Rod and rope inside a jib arm are greased through two openings in its side. Each needs a cover that keeps fingers and dust away from the moving block. That makes 160 a year.

Sizes count from the opening's centre:
- Opening: 200 mm long, 44 mm high, with round ends.
- Wall: 3 mm steel with six M4 tapped holes, at -90, 0 and +90 mm along the arm and 29 mm above and below.
- The wall's flat part is 86 mm high. The next opening's centre is 260 mm away.
- Inside, a plate slides past close to the wall, so nothing may stand out there.
- The cover is opened a few times a year and painted with the arm's colour.

A flat plate does all of this, laser-cut from S235 sheet with its six holes in the same cut.

At 230 × 70 mm it laps the opening by 15 mm at the ends and 13 mm above and below. It stays on the wall's 86 mm flat and leaves 30 mm to the next cover. The corners have a 6 mm radius, so they do not catch a sleeve.

The thickness follows from the screws. With 3 mm of cover on 3 mm of wall, an M4 × 6 screw ends flush with the inside, where the sliding plate passes. A thinner sheet would let the same screw stand into its way.

The holes are 4.5 mm, which takes up small errors between cover and arm.

CAD program (FreeCAD, mm):

```python
"""Hatch cover."""

import FreeCAD as App
import Part
from FreeCAD import Vector

CLEARANCE = {4: 4.5, 5: 5.5, 6: 6.6, 8: 9, 10: 11, 12: 13.5}  # ISO 273
SIDES = (-1, 1)
HATCH_COVER, HATCH_SCREWS = (230, 70, 6, 3), (90, 29)


def make_plate(w, h, r, t):
    plate = Part.makeBox(w, h, t, Vector(-w / 2, -h / 2, 0))
    corners = [e for e in plate.Edges if abs(e.CenterOfMass.z - t / 2) < 1e-6]
    return plate.makeFillet(r, corners)


HATCH_SEATS = [Vector(i * HATCH_SCREWS[0], j * HATCH_SCREWS[1], 0) for i in (-1, 0, 1) for j in SIDES]

cover = make_plate(*HATCH_COVER)
holes = [Part.makeCylinder(CLEARANCE[4] / 2, HATCH_COVER[3] + 2, seat - Vector(0, 0, 1)) for seat in HATCH_SEATS]
cover = cover.cut(holes)

result = cover
Part.show(result)
```
